We need the seal that stops paint creeping back along a spray gun's needle. The needle is ground stainless steel, 3 mm across, and slides 3.7 mm at every pull of the trigger.

The seal sits at the bottom of a hole whose floor is 9 mm below the mouth. The hole is M8×0.75 for the first 7 mm and plain, 7.25 mm across, below that. The floor has a 3.2 mm hole for the needle. A hollow screw with a flat end, also bored 3.2 mm, presses on the seal from the mouth side. Give that screw 5 mm of engagement when new, and leave the rest of the thread for taking up wear.

Paint pressure is only the head of a cup. Solvents, water-based paint and thinner all reach the seal. Yearly quantity: 50,000.

PTFE stands every paint and thinner named and slides on steel with little drag, so the needle spring can still close the paint. It does not spring back as rubber does, but the screw can squeeze it again as it wears.

A plain ring is enough: squeezed endwise between two flat faces, it spreads inward onto the needle. It is turned from rod. The bore is 3 mm, touching the needle from the start. The outside is 7.15 mm, to drop through the thread into the 7.25 mm hole. With the floor at 9 mm and the screw entering 5 mm, the length is 4 mm. The screw then has 2 mm of thread left for later tightening.

The model, in CadQuery:

```python
"""Packing. Its screw, with 2 mm of thread to spare, squeezes it onto the needle."""

import cadquery as cq

PLAY = 0.1  # of sliding fits
PACKING_THREAD = (8, 0.75)
PACKING_L = 4
NEEDLE_D = 3


def core_d(thread):
    return thread[0] - thread[1]


PACKING_D = core_d(PACKING_THREAD) - PLAY
outer = PACKING_D
inner = NEEDLE_D
thickness = PACKING_L

result = cq.Workplane("XY").circle(outer / 2).circle(inner / 2).extrude(thickness)
```
